The knob of a gas regulator is open at the front, where its lock nut shows. A cover has to close it, flush with the knob's face. Depths are from the ledge on which the cover rests.

- Knob, phenolic: above the ledge, a recess 40.3 mm in diameter and 1.5 mm deep.
- Below the ledge: a bore that narrows from 38.5 mm to 37 mm at a depth of 7.5 mm, then runs straight to a floor at 9.65 mm.
- Nut, screw end and hub stand inside 26 mm diameter and reach to 1.4 mm below the ledge.
- The cover goes in last, from the front.
- It carries no working load, but must stay in place while the knob is turned by hand, from -40 to +74 °C.
- Output is 1,000 a year.

Holding on through the cold without a working load calls for a light spring grip. I mould the cover in ABS as a lid with six separate fingers.

The lid is 40 mm across and 1.5 mm thick, so it rests on the ledge and ends flush. The fingers stand outside the hub and stop 0.15 mm above the bore's floor, so the lid seats first.

Near their tips the fingers measure 37.5 mm across, in a 37 mm bore. Each bends in by about 0.26 mm at 7.5 mm from the lid. Its curved section reaches 1.0 mm from the neutral line, so the strain is 3 × 1.0 × 0.26 / 7.5² = 1.4%, below the yield of ABS. Over 60 °C of cooling the ABS shrinks about 0.12 mm more than the phenolic, which leaves most of the grip. Grip after long heat is to be tested.

A bevel on the last millimetre leads the fingers in.

CAD program (CadQuery, mm):

```python
"""Knob plug."""

import math

import cadquery as cq

LID_D, LID_T = 40, 1.5
LID_SKIRT_D, LID_SKIRT_H, LID_GRIP, LID_GRIP_AT, LID_FINGER = 37, 9.5, 0.5, 8.5, 1  # the plug's fingers bear at their tips

tip, inside = LID_SKIRT_D + LID_GRIP, LID_SKIRT_D - 2 * LID_FINGER

plug = (
    cq.Workplane("XZ")
    .polyline(
        [
            (0, LID_T),
            (LID_D / 2, LID_T),
            (LID_D / 2, 0),
            ((tip + 0.2) / 2, 0),
            (tip / 2, -LID_GRIP_AT),
            ((LID_SKIRT_D - 0.3) / 2, -LID_SKIRT_H),
            ((inside + 0.2) / 2, -LID_SKIRT_H),
            (inside / 2, 0),
            (0, 0),
        ]
    )
    .close()
    .revolve(360, (0, 0, 0), (0, 1, 0))
)
# the round edge where the skirt's inside meets the lid
plug = plug.edges("%CIRCLE").edges(cq.selectors.RadiusNthSelector(0)).fillet(0.5)

# leaves six springy fingers
spread = 2 * LID_SKIRT_H * math.tan(math.radians(2))
gap = (
    cq.Workplane("XY", origin=(LID_SKIRT_D / 2, 0, 0))
    .rect(8, 10)
    .workplane(offset=-LID_SKIRT_H)
    .rect(8 + spread, 10 + spread)
    .loft(ruled=True)
)
for i in range(6):
    plug = plug.cut(gap.rotate((0, 0, 0), (0, 0, 1), 60 * i))

result = plug
```
